This axle carries the two free-running front wheels of a tracked vehicle and does not turn itself. All distances are from the vehicle's centre plane, the same on both sides.

Four clamp blocks, each 10 mm thick with a 12.1 mm bore and a set screw, hold it at 38 and 113.5 mm. Outside them come a 1.2 mm washer whose outer face is at 120, a spacer tube to 144, two 10 mm bore ball bearings, each 6 mm wide, with a 4 mm sleeve between their inner rings, to 160, a second tube to 184, and an M10 × 1 nut 10.5 mm long, tightened to 10 N m. The nut must draw the whole stack tight without loading the blocks.

Each belt pulls its wheel with up to 250 N along the arm. A landing can put 280 N on one wheel, at right angles to that. Wheel centres are at 152 mm. Nothing may reach beyond 200 mm. Two axles a year, used dry.

The stack has to clamp against the axle itself, so the shape is a bar with a shoulder at each end. The middle is 11.96 mm in diameter and slides through the 12.1 mm blocks. At 118.8 mm it steps down to 9.96 mm for the bearings, and the washer bears on that step.

The step is the weakest loaded section. Belt pull and landing together make √(250² + 280²) = 375 N, acting 33.2 mm outboard. Over a section modulus of 97 mm³ that is 128 MPa. The nut's 10 N m stretches the same section with about 5 kN, which adds 64 MPa over 78 mm². That makes 192 MPa before any notch effect, comfortable for 42CrMo4.

It is turned and ground from one bar, 392 mm long. Each thread is 11.5 mm long and starts after a 2 mm relief groove of 8.4 mm diameter, so the nut can run up to the spacer tube. The axle ends 1.5 mm beyond the nut.

CAD program (build123d, mm):

```python
"""Front axle."""

import math
from build123d import *

RUN = 0.04
AXLE_D = 10
PIVOT_D = 12
AXLE_THREAD = 11.5
FRONT_AXLE_END = 196
RELIEF_R, RELIEF_W = 4.2, 2
WASHER_T = 1.2
PLATE_Y, PLATE_T = 117, 3  # their sum is the place of the washer's outer face
PLATE_OUT = PLATE_Y + PLATE_T


def broken(corners):
    """The points of a closed outline; a corner with a third number is chamfered by it."""
    points = []
    for before, (x, y, *c), after in zip(corners[-1:] + corners[:-1], corners, corners[1:] + corners[:1]):
        for other in (before, after) if c else ():
            share = c[0] / math.dist((x, y), other[:2])
            points.append((x + (other[0] - x) * share, y + (other[1] - y) * share))
        if not c:
            points.append((x, y))
    return points


def outline(points, plane=Plane.XY):
    with BuildSketch(plane) as sketch:
        with BuildLine():
            Polyline(points, close=True)
        make_face()
    return sketch.sketch


def turned(profile):
    """Revolves a half section of (radius, z, chamfer) about z."""
    revolve(outline(broken(profile), Plane.XZ), Axis.Z)


FRONT_SHOULDER = PLATE_OUT - WASHER_T


def threaded_end(end, play):
    """From the axle's seat to its tip: a relief groove, then M10 x 1."""
    r, start = (AXLE_D - play) / 2, end - AXLE_THREAD
    return [(r, start - RELIEF_W), (RELIEF_R, start - RELIEF_W), (RELIEF_R, start), (r, start), (r, end, 0.8), (0, end)]


def mirrored(upper):
    return [(r, -z, *c) for r, z, *c in reversed(upper)] + upper


def axle_profile(shoulder, end):
    """Each nut draws its sleeves and bearings against a shoulder."""
    return mirrored([((PIVOT_D - RUN) / 2, shoulder, 0.2), ((AXLE_D - RUN) / 2, shoulder), *threaded_end(end, RUN)])


FRONT_AXLE = axle_profile(FRONT_SHOULDER, FRONT_AXLE_END)
profile = FRONT_AXLE

with BuildPart() as part:
    turned(profile)

result = part.part
```
